When the key frees it, a cabinet lock's handle must spring out by itself, 35° about its hinge pin. This part does that.

Take the pin's axis as datum. The pin is 5 mm thick and crosses a slot in the spindle's head, 5.9 mm wide at its floor and 6.2 at the top. The floor lies 4 mm below the axis and runs 6.9 mm toward the handle's free end. The handle's roof lies 5.2 mm above the axis when folded, and is free for 50 mm in the same direction.

At full lift the handle's weight pulls back with about 92 N mm. Folded, the spring may push with 300 N mm at most. The place gets damp. 100,000 a year.

A torsion spring fits round the pin and needs no fixing: one leg rests on the slot's floor, the other under the handle's roof.

The wire is 1.2 mm spring steel, bought ready zinc coated against damp and coiled to 7.4 mm mean diameter. The finished spring must not be electroplated: hydrogen from the bath can crack wire this hard, which the folded handle keeps wound up. Three and a half turns are about 5.5 mm long, which just fits the slot. The long leg reaches 30 mm along the roof, so it presses there with only 8 N. The short leg is 8 mm and bears at the floor's edge.

With the legs' own bending, the rate is about 223 N mm per radian. Folding winds the spring up by 62°, giving 240 N mm. At full lift 27° remain, or 105 N mm, just above the weight. More wind-up would widen that margin but raise the stress, which is already 32 x 240 / (π x 1.2³) = 1,410 MPa.

CAD program (FreeCAD, mm):

```python
"""Lift spring.

The origin is the coil's centre, which lies 0.6 mm from the pin's axis toward the handle's roof.
Z runs along the pin, +X points to the roof and -Y to the handle's free end.
"""

import FreeCAD as App
import Part
from FreeCAD import Vector
from math import cos, radians, sin

TORSION_R, TORSION_WIRE, TORSION_TURNS, TORSION_LEGS, TORSION_SPLAY = 3.7, 1.2, 3.5, (30, 8), (0.6, 2.6)
TORSION_PITCH = TORSION_WIRE + 0.02


def polar(r, angle):
    return r * cos(radians(angle)), r * sin(radians(angle))


def lift_wire():
    """Centre line of the lift spring as the folded handle holds it: long leg, coil, short leg."""
    turns = TORSION_TURNS - sum(TORSION_SPLAY) / 360
    height = turns * TORSION_PITCH
    helix = Part.makeHelix(TORSION_PITCH, height, TORSION_R)
    coil = helix.translated(Vector(0, 0, -height / 2)).Edges[0]
    start, end = coil.valueAt(coil.FirstParameter), coil.valueAt(coil.LastParameter)
    long_leg = Part.LineSegment(start - Vector(0, TORSION_LEGS[0], 0), start).toShape()
    short_leg = Part.LineSegment(end, end + Vector(*polar(TORSION_LEGS[1], 360 * turns + 90), 0)).toShape()
    return Part.Wire([long_leg, coil, short_leg])


path = lift_wire()
profile = Part.Wire(Part.Circle(path.OrderedVertexes[0].Point, Vector(0, 1, 0), TORSION_WIRE / 2).toShape())
spring = path.makePipeShell([profile], True, True)

result = spring
Part.show(result)
```
